Closes the upper end of a round, upright exhaust silencer and holds the two pipes that pass through it.

- Shell: bore 217, wall 1.5; the closure sits inside, flush with its end, welded all round
- From the shell's axis: inlet pipe, 50 outside, at x = 40, y = −45
- Outlet pipe, 76.1 outside, at x = −48, y = 20
- Both pipes have 2 walls, stand upright and are welded gas-tight
- A steady bracket 40 wide is welded on top, from x = 50 outward, between y = 10 and 50
- The outlet pipe and its rain cap weigh 1.8 kg
- Gas at 0.05 bar, up to 500 °C
- 1,200 sets a year, one in each

Pressure is no problem: 0.005 N/mm² on the whole disc is under 190 N. Welding decides the thickness. I take 2 mild steel, the same as the pipe walls, so both edges of each pipe joint melt alike.

A flat disc is enough, laser-cut with its two holes in one setting. It is 216.8 across, 0.1 clear all round in the shell, and the thin shell gives enough to take the disc by hand. The pipes need more room. Ordinary welded tube may be 1% over size, and at least 0.5: the outlet pipe can measure 76.9 and the inlet pipe 50.5, and holes only 0.1 larger all round, 76.3 and 50.2, would not take them. So the holes are 77.1 and 51, 0.5 larger than the pipes all round, which a fillet weld still closes. The inlet pipe also runs down through the silencer's two baffles, and I ask their designer for the same hole of 51.

The narrowest bridges are 45 between the holes and 18 from the outlet hole to the rim. The steady bracket's place stays plain.

The part in build123d (millimetres):

```python
"""Silencer top."""

from build123d import *

SKIN = 1.5
SILENCER_D = 220
CAP_T = 2
INLET = (40, -45)
PIPE_D = 50
OUTLET = (-48, 20)
TAIL_D = 76.1
CUT = Mode.SUBTRACT
holes = [(INLET, PIPE_D), (OUTLET, TAIL_D)]

with BuildPart() as disc:
    with BuildSketch():
        Circle(SILENCER_D / 2 - SKIN - 0.1)
        for at, d in holes:
            with Locations(at):
                Circle(d / 2 + 0.5, mode=CUT)  # welded tube may be 1% over size
    extrude(amount=CAP_T)

result = disc.part
```
